Two arms on one 25 mm shaft draw a circuit breaker 200 mm into its cell by rollers that run in the cell's upright slots; they swing 130°, from 25° below the horizontal at the rear to 25° below it at the front. Each arm is driven by a 6 mm cross pin, 80 mm long and square to it, has 12.75 mm between the shaft's bearing and the roller, and carries the roller on a 16 mm shoulder screw with 12 mm of M12 thread. On the left side a 10 mm stop pin, 28 mm from the shaft's axis and opposite the roller, is held in the arm and ends the swing; the torque is an estimated 60 N m, which one arm may have to bear alone, and 800 arms are needed a year.

Travel and swing fix the length: 2 × 110 × sin 65° = 199 mm. The upright slots take only a level push, so its lever is the roller's depth below the shaft. In mid-swing that is 110 mm, and 60 N m put 60 / 0.11 = 545 N on the roller; at both ends it is 110 × sin 25° = 46.5 mm, and they put 60 / 0.0465 = 1290 N on it.

The arm is a flat lever of 12 mm S235, laser cut and zinc plated. The thickness gives the M12 thread its full 12 mm and fits the gap with 0.75 mm to spare. It also leaves 3 mm of steel on each side of the cross pin, which runs inside the plate.

The hub is large, 84 mm across, for the sake of the two pins. It houses the whole 80 mm cross pin, and 9 mm of steel remain outside the stop pin's hole. The roller's end needs only 34 mm.

Both sides use the same piece, so the right arm has the stop hole too, unused. Bore, thread and pin holes are made in one jig, because their angles decide where the swing ends.

CAD program (FreeCAD, mm):

```python
"""Racking arm."""

from math import acos, cos, degrees, radians, sin
import FreeCAD as App
import Part
from FreeCAD import Vector


def polar(r, angle):
    """A point in the YZ plane, its angle taken from +y towards +z."""
    return Vector(0, r * cos(radians(angle)), r * sin(radians(angle)))


O = Vector(0, 0, 0)
RIGHT = Vector(1, 0, 0)
REAR = Vector(0, 1, 0)
UP = Vector(0, 0, 1)
DOWEL = {d: d - 0.02 for d in (4, 6, 8, 10)}  # reamed holes of pressed dowels
THROUGH = (-1000, 1000)  # the span of a through cut
HUB_PIN = 6
RACK_SHAFT_D = 25
RACK_ARM = 110
RACK_START = -25
RACK_ARM_T = 12
RACK_STOP = polar(28, 155)
RACK_STOP_D = 10
RACK_HUB_R = 42
RACK_EYE_R = 17
RACK_ROLLER_BORE = 16


def lever(hub, reach, eye):
    """Round eyes, joined by tangents."""
    q = REAR * reach
    spread = degrees(acos((hub - eye) / reach))
    a, b = polar(hub, spread), polar(hub, -spread)
    c, d = q + polar(eye, -spread), q + polar(eye, spread)
    first = Part.Arc(a, polar(hub, 180), b)
    second = Part.Arc(c, q + polar(eye, 0), d)
    edges = [first, Part.LineSegment(b, c), second, Part.LineSegment(d, a)]
    return Part.Face(Part.Wire([e.toShape() for e in edges]))


def drill(shape, way, d, place):
    start, end = THROUGH
    return shape.cut(Part.makeCylinder(d / 2, end - start, place + way * start, way))


def crank(bore, hub, reach, eye, hole, t, pin):
    """A lever with a cross pin through its hub; the arm lies along y."""
    part = lever(hub, reach, eye).extrude(RIGHT * t)
    part = drill(part, RIGHT, bore, O)
    part = drill(part, RIGHT, hole, REAR * reach)
    return drill(part, UP, pin, RIGHT * (t / 2))


SHOULDER = {8: (6, 11, 13, 5.5), 10: (8, 13, 16, 7), 16: (12, 12, 24, 11), 20: (16, 16, 30, 14)}  # ISO 7379: thread, its length (M12 and M16 cut short), head, its height

part = crank(RACK_SHAFT_D, RACK_HUB_R, RACK_ARM, RACK_EYE_R, SHOULDER[RACK_ROLLER_BORE][0], RACK_ARM_T, HUB_PIN)
part = drill(part, RIGHT, DOWEL[RACK_STOP_D], App.Rotation(RIGHT, -RACK_START).multVec(RACK_STOP))

result = part
Part.show(result)
```
